- Job: the post round which a fitter bends tube on the base of a pipe vise, up to 1/2 inch pipe (21.3 mm outside).
- Datum: the top of a round pad on the iron base, about 23 mm across, with a reamed 16 mm hole right through.
- An M10 or 3/8 inch bench bolt runs down the same axis and must clamp post and base to the bench.
- The pipe's other support is a wall whose rounded end, 5 mm in radius, is centred 58 mm from the axis. The wall's top is 20 mm above the datum.
- Load: 6.6 kN sideways from the pipe.
- It must stay in the base when the bench bolt is out.
- Damp workshop; 5,000 a year.

The pipe needs a groove that supports its sides, at a height where the wall still backs it. A groove of 10.6 mm radius fits 1/2 inch pipe, and its middle lies 13 mm above the pad, below the wall's top.

The waist is 24 mm and the rims 38 mm. That leaves 34 mm between rim and wall for the pipe to enter. Pipe that followed the groove right round would have a centre line of only about 23 mm radius. The outer wall of 1/2 inch pipe would then stretch by 10.65 / 22.65 = 47%, and ordinary steel pipe breaks at about 20%, so it would kink or split. Even 1/8 inch pipe, 10.3 mm outside, would stretch by 5.15 / 17.15 = 30%. The post therefore serves steel pipe of every size for slight bends only, and the vise's instructions must say so: bend about 5 degrees, shift the pipe 10 mm and bend again. That gives a radius of about 115 mm and a stretch of 9% in 1/2 inch pipe, and less in smaller pipe. I accept that limit for a post this compact.

The load makes 6.6 kN x 13 mm = 86 N m at the pad. The bench bolt passes through a 12 mm bore and clamps the post down, so the seat takes most of this and not the thin spigot.

The spigot is 16.05 mm, a press fit, with a tapered lead. All of it is round, so it is turned from free-cutting steel 11SMnPb30 in one chucking, then zinc plated.

The part in CadQuery (millimetres):

```python
"""Spool. The post that tube is bent round; a bench bolt passes through it."""

import cadquery as cq

EDGE = 0.8  # chamfers on the two rims
BENCH_D = 12
SPOOL_D, SPOOL_H, SPOOL_WAIST, SPOOL_RIM = 38, 26, 24, 3  # its groove fits 1/2 inch pipe
SPIGOT_D = 16.05
SPIGOT_L = 12
SPIGOT_LEAD = 1.5

r, spigot, bore = SPOOL_D / 2, SPIGOT_D / 2, BENCH_D / 2
spool = (
    cq.Workplane("XZ")
    .polyline([
        (r, SPOOL_RIM), (r, EDGE), (r - EDGE, 0), (spigot, 0), (spigot, SPIGOT_LEAD - SPIGOT_L), (spigot - 0.5, -SPIGOT_L),
        (bore, -SPIGOT_L), (bore, SPOOL_H), (r - EDGE, SPOOL_H), (r, SPOOL_H - EDGE), (r, SPOOL_H - SPOOL_RIM),
    ])
    .threePointArc((SPOOL_WAIST / 2, SPOOL_H / 2), (r, SPOOL_RIM))
    .close()
    .revolve(360, (0, 0, 0), (0, 1, 0))
)

result = spool
```
